- Purpose: leads a robot's cables from the hollow base up into a vertical steel tube on the swing axis, without chafing.
- Datum: the underside of the base's iron roof, a cast face. At least 150 mm across is free there, and the roof is 33 mm thick.
- The tube: outside 100 mm, bore 88 mm, pressed from above into a hole that runs right through the roof. Its lower end stops 3 mm short of the underside.
- Cables arrive from the side, turn upward within a short height, and twist by up to 180° each way. They need 75 mm clear.
- Gravity and the cables' pull act downward, out of the tube.
- Dry and dusty. One per robot, 400 robots a year.

Here everything pulls downward, so a press fit alone could work loose. I screw the bush up against the roof through a flange 142 mm across and 12 mm thick, with four M6 on a 124 mm circle. Their heads are sunk 7 mm, out of the cables' way, with 5 mm of acetal under them.

The spigot stands 20 mm up, so 17 mm of it is inside the tube and covers its steel edge. At 87.7 mm it is 0.3 mm loose in the bore, because the screws hold it and their holes needn't be exactly concentric.

The bore is 80 mm. Toward the base it flares in two steps to 104 mm, since the cables come in from the side.

Acetal slides well against cable sheaths. Turning from tube suits the number.

CAD program (OpenSCAD, mm):

```openscad
// Lower cable bush. z = 0 on the roof's underside, +z pointing down: the spigot lies toward -z.

$fn = 192;
eps = 0.01;

CLEARANCE = 6.6;  // M6, ISO 273
COUNTERBORE = 11;  // M6, DIN 974

TUBE_BORE = 88;
BUSH_SCREWS = 4;
BUSH_PITCH_D = 124;
BUSH_BORE = 80;
BUSH_FLANGE = 12;
FLANGE_D = 142;
SPIGOT_D = TUBE_BORE - 0.3;
SPIGOT = 20;
EDGE = 1;
BORE_EDGE = 3;
SINK = 7;

module outside() {
    polygon([
        [0, -SPIGOT],
        [SPIGOT_D / 2 - EDGE, -SPIGOT],
        [SPIGOT_D / 2, -SPIGOT + EDGE],
        [SPIGOT_D / 2, 0],
        [FLANGE_D / 2 - EDGE, 0],
        [FLANGE_D / 2, EDGE],
        [FLANGE_D / 2, BUSH_FLANGE - EDGE],
        [FLANGE_D / 2 - EDGE, BUSH_FLANGE],
        [0, BUSH_FLANGE]
    ]);
}

// The lead-in and the flared mouth run on past the end faces.
module bore() {
    polygon([
        [-1, -SPIGOT - eps],
        [BUSH_BORE / 2 + BORE_EDGE + eps, -SPIGOT - eps],
        [BUSH_BORE / 2, -SPIGOT + BORE_EDGE],
        [BUSH_BORE / 2, 0],
        [BUSH_BORE / 2 + 4, 8],
        [BUSH_BORE / 2 + 12 + 2 * eps, BUSH_FLANGE + eps],
        [-1, BUSH_FLANGE + eps]
    ]);
}

module screw_hole() {
    translate([0, 0, -1])
        cylinder(d = CLEARANCE, h = BUSH_FLANGE + 1);
    translate([0, 0, BUSH_FLANGE - SINK])
        cylinder(d = COUNTERBORE, h = SINK + 1);
}

// screwed under the base's roof
difference() {
    rotate_extrude()
        difference() {
            outside();
            bore();
        }

    // bush screws
    for (k = [0 : BUSH_SCREWS - 1])
        rotate([0, 0, 45 + 360 * k / BUSH_SCREWS])
            translate([BUSH_PITCH_D / 2, 0, 0])
                screw_hole();
}
```
